I need the short link between two round actuator drums in the wrist of a light robot arm. The drums are 6061 aluminium, 86 mm in diameter, with axes at right angles to each other and 135 mm apart.

Measured from each drum's axis, the seat for your part starts at 35 mm; I'll bore both seats to your outline. Keep under 44 mm across, or the seat cuts into the drum's closed end. The joint is permanent and must be watertight.

Three leads up to 3 mm thick run through the link, and their plugs need a 25 mm passage. The actuators' peak of 54 Nm bends the link, and a hand held out sideways twists it with about 15 Nm. Thirty a year.

A plain round tube does everything here: it carries bending and twist equally well, and the leads run inside. Its length follows from the seats, 135 - 2 × 35 = 65 mm.

I take 40 × 3 mm tube in 6061, the drums' own alloy, so that it welds to them all round and seals the joint. The section modulus is about 3,000 mm³, so 54 Nm gives 18 MPa in bending. That is low even for metal softened by the weld, and no heat treatment is needed afterwards. The 34 mm bore passes the plugs.

The ends are sawn square with no other machining, since the drums' seats locate the tube. Paint follows after welding.

CAD program (CadQuery, mm):

```python
"""Wrist link, along Z from its end in one drum's seat, 35 mm from that drum's axis."""

import cadquery as cq

LINK = 135
DRUM = dict(socket=35, link=(40, 3))


def make_ring(bore, outside, width):
    return cq.Workplane("XY").circle(outside / 2).circle(bore / 2).extrude(width)


d, wall = DRUM["link"]

result = make_ring(d - 2 * wall, d, LINK - 2 * DRUM["socket"])
```
